- Floor of a wide drawer for paper and linen, carrying 10 kg.
- It lies in grooves 6.2 high and 5 deep, on all four sides of the drawer.
- From groove bottom to groove bottom it is 800 mm across the drawer and 381 mm from front to back. The clear area inside is 790 by 371 mm.
- There are 8 mm under it before it would touch the running face.
- It should also keep the drawer square.
- Humidity runs from 40 to 65% over the year.
- 450 a year, from sheets of 2,440 by 1,220 mm.

A solid board 381 mm wide would move about 3 mm with the seasons, so it could not be glued in. Plywood hardly moves. Glued into all four grooves, it braces the drawer against going out of square.

The grooves take a 6 mm sheet. Spread over the floor, 100 N bends it by about 0.8 mm across the 371 mm span, taking 6,000 MPa and leaving out the help from the ends. That is well within the 8 mm below.

I cut it to 799.6 by 380.6 mm, which leaves 0.2 mm at each edge for glue, so the joints at the corners can close before the bottom touches. Nine come out of one sheet, three by three. It only needs sawing.

CAD program (CadQuery, mm):

```python
"""Drawer bottom."""

import cadquery as cq

PLY = 6
PLAY = 0.2
SIDE_PLAY = 1
STILE_W = 42
HALF = 450
OPEN = HALF - STILE_W
FRONT_T = 13
DRAWER_L = 400
DRAWER_T = 12
JOINT_Y = 2
TONGUE = 5

LUG = FRONT_T - TONGUE - JOINT_Y  # the slot for the wood of a side that stands beyond its lock groove

result = cq.Workplane("XY").box(
    2 * (OPEN - SIDE_PLAY - DRAWER_T + TONGUE - PLAY),
    DRAWER_L - 2 * LUG - DRAWER_T + TONGUE - 2 * PLAY,
    PLY,
    centered=(True, False, False),
)
```
